A tracked pool robot needs a left-hand carrier for two track wheels and two pinions, fixed to its hull; positions are mm outward (x), rearward (y) and up (z) from the ground under the robot's middle. Wheel bushes of 20.3 bore, narrowing 0.6° a side outward, turn at y ±91.5, z 80 from x 143.3 to 174.7, under a washer screwed on at x 175; Pinion hubs, 16 mm at the teeth and narrowing 0.6° a side inward, turn at y −44.2, z 71.7, driven by a motor's shaft that is loose in the hub, through a 22.4 hole to be closed in the hull's wall (x 126.8 to 129.8), and at y −128.8, z 49.8, in a roller whose core ends at x 130, their teeth starting at x 145.5. Hull bosses 7.6 across end at x 140, y/z −104/124, −62/44, 66/124 and 102/50, another faces forward at 127/−152.5/110, a track filler screws on at x 166, y 0, z 62 and 124, an 8 mm driver passes upward to the hood's screws at x 135.5, y −20 and −80, one wheel may take 150 N at its track's middle, x 163.5, and 100,000 are needed yearly.

Everything hangs on one plate, so I mould it in PC-ABS as a 3 mm tray, open toward the hull, with an 11 mm rim for stiffness. The axles are moulded stubs, 20 mm outside and cored to 14. With 150 N at the track's middle, 20.5 mm from the root, the stress in the stub is 3,075 / 600 = 5 MPa. The 3 mm plate round its root bears more: as a plate with a moment on a hub of 10 mm radius, about 0.93 × 3,075 / (10 × 3²) = 32 MPa. PC-ABS yields at about 50 MPa, so the plate sets the limit. A sharp corner at the stub's root would multiply that stress, and even a 0.5 mm radius would leave about 1.6 × 32 = 51 MPa there. So the root has a 1.5 mm radius, half the wall, for about 1.2 × 32 = 38 MPa. To clear it, the chamfer in the bush's mouth must grow from 0.5 to 1.7 mm, which I ask of the bush's designer.

The pinion hubs run in long bosses of 16.3 mm bore. The rear one reaches in to x 126.5, so it enters the hull's hole as a spigot. That closes the hole and fixes the frame to the same centre as the motor. A spigot alone would let the frame turn, so a two-ribbed fork grips the hull boss at y 102.

Four screws go through the plate. A small ear takes the fifth from the front, and an apron joins it to the rim. Two pillars reach out to the filler, and notches through the rim's top and bottom let the driver pass.

CAD program (CadQuery, mm):

```python
"""Left side frame."""

from math import acos, atan2, cos, degrees, hypot, radians, sin, tan
import cadquery as cq

SIDES = (1, -1)  # left, right
LEAN = tan(radians(1))  # usual draft
SLIM = tan(radians(0.6))  # draft of ribs, bores and long cores
PILOT_D = 2.8
CLEAR_D = 3.9
BOSS_D = 7.6
AXLE_Y, AXLE_Z = 91.5, 80
WHEEL_X = 146
STUB_D = 20
STUB_END = 175
FILLER_SCREWS, FILLER_SEAT = ((0, 124), (0, 62)), 166
MODULE = 1.5
RING_TEETH = 84
PINION_TEETH = 20
GEAR_CENTRES = MODULE * (RING_TEETH - PINION_TEETH) / 2
MOTOR_ANGLE, ROLLER_ANGLE = -10, 219  # round the front axle, from +y toward +z
MOTOR_Y, MOTOR_Z = -AXLE_Y + GEAR_CENTRES * cos(radians(MOTOR_ANGLE)), AXLE_Z + GEAR_CENTRES * sin(radians(MOTOR_ANGLE))
ROLLER_Y, ROLLER_Z = -AXLE_Y + GEAR_CENTRES * cos(radians(ROLLER_ANGLE)), AXLE_Z + GEAR_CENTRES * sin(radians(ROLLER_ANGLE))
PINION_X = 145.5
JOURNAL_D = 16
PLAY, PILOT_PLAY = 0.3, 0.2  # of moulded running fits, and of what locates one moulding on another
CORE_X = 3
CORE_L = 127
GAP = 0.3
CUP_R = 4.6
HOOD_POSTS = [(s * x, y, z) for s in SIDES for x, y, z in ((135.5, -20, 197), (135.5, -80, 177))]
FRAME_X, FRAME_IN, FRAME_T, FRAME_R, CHEEK_R = 143, 131.6, 3, 71, 35
ROOT_R = 1.5  # round the root of each axle stub; the bush's mouth needs a 1.7 chamfer, not its present 0.5, to clear it
FRAME_SCREWS = ((-104, 124), (-62, 44), (66, 124), (102, 50))
CORNER_X, CORNER_Y, CORNER_Z, TAB_T = 127, -152.5, 110, 2.6
FRAME_BOSS_D, SPIGOT_X, DRIVER_W = 22.5, 126.5, 8
FRAME_BORES = ((MOTOR_Y, MOTOR_Z, SPIGOT_X), (ROLLER_Y, ROLLER_Z, CORE_X + CORE_L + 0.5))  # y, z and inner end of each pinion's boss
X = cq.Vector(1, 0, 0)


def post(at, way, d, length, lean=0.0):
    """A round boss or pin, d across at its start, that grows by lean a side for each mm."""
    if lean:
        return cq.Solid.makeCone(d / 2, d / 2 + lean * length, length, cq.Vector(*at), way)
    return cq.Solid.makeCylinder(d / 2, length, cq.Vector(*at), way)


def pilot(at, way, depth):
    """A deep hole for a thread-forming screw, with draft."""
    return post(at, way, PILOT_D + 0.1, depth, -SLIM)


def fork(x, y, z, d):
    """Two ribs along y, with a lead-in, between which a boss of this diameter is located."""
    near = (d + PILOT_PLAY) / 2
    jaw = [(near, -0.5), (near + 2, -0.5), (near + 1.9, 3), (near + 0.8, 3), (near, 2)]
    return [
        cq.Workplane("XZ", origin=(x, y, z)).polyline([(-h, s * w) for w, h in jaw]).close().extrude(4, both=True)
        for s in SIDES
    ]


def frame_outline(x, grow):
    """Outline of the tray behind both wheels, drawn out to a cheek round the roller's end."""
    rings = [(AXLE_Y, AXLE_Z, FRAME_R), (-AXLE_Y, AXLE_Z, FRAME_R), (ROLLER_Y, ROLLER_Z, CHEEK_R), (-AXLE_Y, AXLE_Z, FRAME_R)]
    turns = []
    for (ay, az, ra), (by, bz, rb) in zip(rings, rings[1:] + rings[:1]):
        turns.append(degrees(atan2(bz - az, by - ay) - acos((ra - rb) / hypot(by - ay, bz - az))) % 360)

    def at(k, angle):
        y, z, r = rings[k % 4]
        return y + (r + grow) * cos(radians(angle)), z + (r + grow) * sin(radians(angle))

    outline = cq.Workplane("YZ", origin=(x, 0, 0)).moveTo(*at(0, turns[-1]))
    for k, last in enumerate(turns):
        first = turns[k - 1]
        outline = outline.threePointArc(at(k, first + (last - first) % 360 / 2), at(k, last)).lineTo(*at(k + 1, last))
    return outline.close().val()


def frame_form(sunk):
    """The side frame's outside, or the room in it: a tray with two axle stubs and two pillars for the filler."""
    inner = FRAME_IN - 2 * bool(sunk)
    tray = cq.Solid.makeLoft([frame_outline(FRAME_X - sunk, -sunk - 0.3), frame_outline(inner, -sunk)], True)
    form = cq.Workplane(obj=tray)
    for s in SIDES:
        form = form.union(post((inner, s * AXLE_Y, AXLE_Z), X, STUB_D - 2 * sunk + 2 * (WHEEL_X - inner) * SLIM, STUB_END - sunk - inner, -SLIM))
    for y, z in FILLER_SCREWS:
        form = form.union(post((FILLER_SEAT - sunk, y, z), -X, 2 * (CUP_R + FRAME_T - sunk), FILLER_SEAT - sunk - inner, LEAN))
    return form


def corner_tab():
    """The ear for the corner screw; y = 0 lies on the hull's boss."""
    reach = FRAME_X - CORNER_X - 1
    wedge = (
        cq.Workplane("XY")
        .polyline([(-6, -10 * SLIM), (20, 16 * SLIM), (20, -TAB_T - 16 * SLIM), (-6, 10 * SLIM - TAB_T)])
        .close()
        .extrude(6, both=True)
    )
    return (
        cq.Workplane("XZ", origin=(0, 1, 0))
        .moveTo(0, -5)
        .lineTo(reach, -5.3)
        .lineTo(reach, 5.3)
        .lineTo(0, 5)
        .threePointArc((-5, 0), (0, -5))
        .close()
        .moveTo(0, 0)
        .circle(CLEAR_D / 2)
        .extrude(TAB_T + 2)
        .intersect(wedge)
    )


def corner_apron():
    """Above the corner screw's ear the rim runs in toward the hull's front; x = 0 is the frame's inner edge."""
    corners = [(-0.3, 4.3), (-TAB_T + 0.3, 4.3), (4.8, 13.8), (5.6, 10.9)]
    root = cq.Wire.makePolygon([cq.Vector(0.3, y, z) for y, z in corners], close=True)
    tip = root.offset2D(-0.15, "intersection")[0].translate(cq.Vector(CORNER_X - FRAME_IN - 2, 0, 0))
    return cq.Workplane(obj=cq.Solid.makeLoft([root, tip], True))


def driver_notches():
    """Through them a driver reaches the hood's screws from below."""
    half, depth = DRIVER_W / 2, 9
    wide = half + 4 * LEAN * depth
    return [
        cq.Workplane("XY", origin=(FRAME_X - FRAME_T, y, AXLE_Z))
        .polyline([(0, -half), (0, half), (-depth, wide), (-depth, -wide)])
        .close()
        .extrude(FRAME_R + 2, both=True)
        for x, y, _ in HOOD_POSTS
        if x > 0
    ]


def make_left_frame():
    """The motor pinion's boss enters the hull as a spigot and closes its hole; a fork round the rearmost screw boss clocks the frame."""
    stub_roots = [cq.Vector(FRAME_X, s * AXLE_Y, AXLE_Z) for s in SIDES]
    frame = (
        frame_form(0)
        .edges()
        .filter(lambda e: any((e.Center() - root).Length < STUB_D / 2 + 1 for root in stub_roots))
        .fillet(ROOT_R)  # the plate is stressed most here
        .cut(frame_form(FRAME_T))
    )
    for s in SIDES:
        frame = frame.union(post((STUB_END - 1, s * AXLE_Y, AXLE_Z), -X, BOSS_D, 12, -SLIM))
        frame = frame.cut(pilot((STUB_END, s * AXLE_Y, AXLE_Z), -X, 14))

    for y, z, end in FRAME_BORES:
        frame = frame.union(post((FRAME_X - 1, y, z), -X, FRAME_BOSS_D, FRAME_X - 1 - end, -LEAN))
    frame = frame.edges("<X").chamfer(0.6)
    for y, z, _ in FRAME_BORES:
        frame = frame.union(post((FRAME_X - 1, y, z), X, FRAME_BOSS_D, PINION_X - GAP - FRAME_X + 1, -LEAN))
        frame = frame.cut(post((PINION_X, y, z), -X, JOURNAL_D + PLAY, 20, -SLIM))

    for rib in fork(FRAME_X - FRAME_T, *FRAME_SCREWS[-1], BOSS_D):
        frame = frame.union(rib)
    for notch in driver_notches():
        frame = frame.cut(notch)
    for y, z in FRAME_SCREWS:
        frame = frame.cut(post((FRAME_X, y, z), -X, CLEAR_D, FRAME_T))
    for y, z in FILLER_SCREWS:
        frame = frame.cut(post((FILLER_SEAT, y, z), -X, CLEAR_D, FRAME_T))

    return frame.union(corner_tab().translate((CORNER_X, CORNER_Y, CORNER_Z))).union(
        corner_apron().translate((FRAME_IN, CORNER_Y, CORNER_Z))
    )


result = make_left_frame()
```
